Three wrist joints in each robot have a hollow middle, and each needs a tube that guards the cables from the fast-turning motor shaft. That makes 600 a year. The tube turns with the joint's output and also carries the ring of its angle encoder.

From the output flange's inner face, z = 0: the flange has a seat of Ø21.5, 7 mm deep. The encoder ring has a Ø21.5 bore, is 17 mm long and ends at z = 144.6, with an M3 set screw 2.5 mm from that end. It must go back within a degree or so of its old angle after service. Between them the motor shaft has a bore of Ø24 and turns at up to 3,000 rpm. A felt ring of Ø21 bore turns with it and wipes the tube from z = 115.5 to 117.5, so that no grease creeps to the brake. The encoder ring's hub is pressed into a ball bearing in a plate, which stands on spacers and the drive board and so sets the ring's height.

Three wire bundles, 11.4 mm across side by side, pass through and twist by a full turn either way. A rubber grommet at the ring's end takes 1.2 mm all round.

Shaft and cables squeeze this part from both sides. An outside of Ø22 keeps 1 mm from the spinning shaft and presses 0.5 mm into the felt all round. A bore of Ø17 leaves 14.6 mm inside the grommet for the 11.4 mm of wires, and a wall of 2.5 mm.

It is 151.6 mm long and turned from 6061, since both ends must run true with each other: one is bonded into the flange, the other carries the encoder. Both are turned down to Ø21.46. The step at the far end lies at z = 126.6, 1 mm short of the ring, which begins at z = 127.6. The bearing already sets the ring's height, and the drive board alone may be 0.16 mm thinner than its 1.6 mm; if the step touched the ring, the plate's screws would then force the ring onto it and load the bearing endways.

The last 5 mm have a flat about 0.5 mm deep. The set screw bears on it and brings the ring back close to its old angle, and its burr can't jam the ring on the tube. At the flat 1.75 mm of wall remains. The bore's ends are chamfered for the wires.

The part in CadQuery (millimetres):

```python
"""Small wire tube."""

import cadquery as cq

SLIP = 0.04

TUBE = 22  # wire tube
TUBE_BORE = 17
TUBE_END = 21.5
LOW_POST = 26
HIGH_POST = 14
PLATE = 5  # thickness of the cable plate

BOARD_THICK = 1.6
RING_HIGH = 6
RING_STEP = 1
RING_HUB = 5
TUBE_SEAT = 7
TUBE_FLAT = 0.5
RING_ROOM = 1  # between the tube's step and the output encoder's ring, whose height the bearing sets

SHIELD_END = 93

# The output encoder's ring with its hub, which passes through the cable plate.
ring_long = RING_HIGH + RING_STEP + PLATE + RING_HUB
board_z = SHIELD_END + LOW_POST
plate_z = board_z + BOARD_THICK + HIGH_POST
tube_top = plate_z + PLATE + RING_HUB

# Both ends are turned down: one is bonded into the output flange, the other carries the output encoder's ring.
low, high, end = -TUBE_SEAT, tube_top, (TUBE_END - SLIP) / 2
step = high - ring_long - RING_ROOM
tube = (
    cq.Workplane("XZ")
    .polyline([(TUBE_BORE / 2, low), (end, low), (end, 1), (TUBE / 2, 1), (TUBE / 2, step),
               (end, step), (end, high), (TUBE_BORE / 2, high)])
    .close()
    .revolve(360, (0, 0, 0), (0, 1, 0))
)
tube = tube.faces("<Z or >Z").edges(cq.selectors.RadiusNthSelector(0)).chamfer(0.3)
tube = tube.faces("<Z or >Z").edges(cq.selectors.RadiusNthSelector(-1)).chamfer(0.4)

# Distance from the axis, and foot. The set screw on it puts the encoder's ring back within a turn of the motor,
# whose encoder then gives the zero.
across, foot = TUBE_END / 2 - TUBE_FLAT, tube_top - RING_HUB
flat = cq.Workplane("XY", origin=(across + 1, 0, foot)).box(2, TUBE, RING_HUB, centered=(True, True, False))

result = tube.cut(flat)
```
